Children press this cap from below to work a switch inside a robot. Let z = 0 be the top edge of a round well in the shell, 9.5 mm across there and slightly wider below. The shell's sloping outer surface crosses the well's axis about 7 mm below that edge. The switch sits above on the same axis. Its 2.5 mm square stem reaches down to z = -3, its body, 5.8 mm square, starts at z = 3.2, and the stem moves 2 mm. The cap must not fall out or jam, and it goes into the well from above, together with the switch. Plan for 20,000 a year.

The cap has to be trapped, guided and fixed to the stem without extra pieces, so it is one ABS moulding.

A flange 11 mm across and 1.2 mm thick rests on the well's edge, so the cap cannot drop out. Pressed, its rim, 7 mm across inside, meets the corners of the switch's body, 8.2 mm across, after 3.2 - 1.2 = 2 mm. The shell and the switch are therefore both stops, and no thumb can overdrive the stem.

The button is 9 mm across at its face and 9.17 mm at the flange, which gives draft and still leaves about 0.17 mm a side in the well. It reaches 8 mm down, about 1 mm past the shell at its centre, with a 1 mm rounded edge for the thumb.

Inside, a 4.8 mm post has a square socket 2.45 mm wide and 3 mm deep, a light press on the stem. The rest is hollow, with a 1.4 mm face, to limit sink marks. Left solid below the socket, the post's foot would be 4.9 mm across and 5 mm deep with the face, and the thumb's face would sink in the middle. So a 2 mm round core runs on from the socket's floor down to the 1.4 mm face, and the stem bears on the corners of the floor. The core leaves the post a wall of about 1.4 mm; that is as thick as the face, so a faint ring may still show there.

The part in build123d (millimetres):

```python
"""Button cap. Here z = 0 is the face that the thumb presses; the well's edge, under the flange, is at z = 8."""

from math import radians, tan
from build123d import *

DRAFT = 0.6
BUTTON_D = 9
BUTTON_Z = 16
BUTTON_SEAT = 24
BUTTON_FLANGE = 1.2
SWITCH_STEM = 2.5


def lean(height, draft=DRAFT):
    return abs(height) * tan(radians(draft))


UP = (Align.CENTER, Align.CENTER, Align.MIN)
DOWN = (Align.CENTER, Align.CENTER, Align.MAX)
CUT = Mode.SUBTRACT


def peg(d, root, tip, mode=Mode.ADD, draft=DRAFT):
    """A drafted boss or cored hole from z = root to z = tip, d across at its tip."""
    radii = (d / 2 + lean(tip - root, draft), d / 2)
    with Locations((0, 0, min(root, tip))):
        Cone(*(radii if tip > root else radii[::-1]), abs(tip - root), align=UP, mode=mode)


def bore(d, z0, z1, mode=CUT):
    """A plain cylinder from z0 up to z1."""
    with Locations((0, 0, z0)):
        Cylinder(d / 2, z1 - z0, align=UP, mode=mode)


top = BUTTON_SEAT - BUTTON_Z
with BuildPart() as cap:
    peg(BUTTON_D, top, 0)
    fillet(cap.edges().sort_by(Axis.Z)[0], 1)
    bore(BUTTON_D + 2, top, top + BUTTON_FLANGE, Mode.ADD)
    peg(BUTTON_D - 2.2, top + BUTTON_FLANGE, 1.4, CUT)
    peg(SWITCH_STEM + 2.3, 1.4, top)
    peg(2, top, 1.4, CUT)  # runs on below the socket, so that the face doesn't sink in the middle
    with Locations((0, 0, top)):
        Box(SWITCH_STEM - 0.05, SWITCH_STEM - 0.05, 3, align=DOWN, mode=CUT)

result = cap.part
```
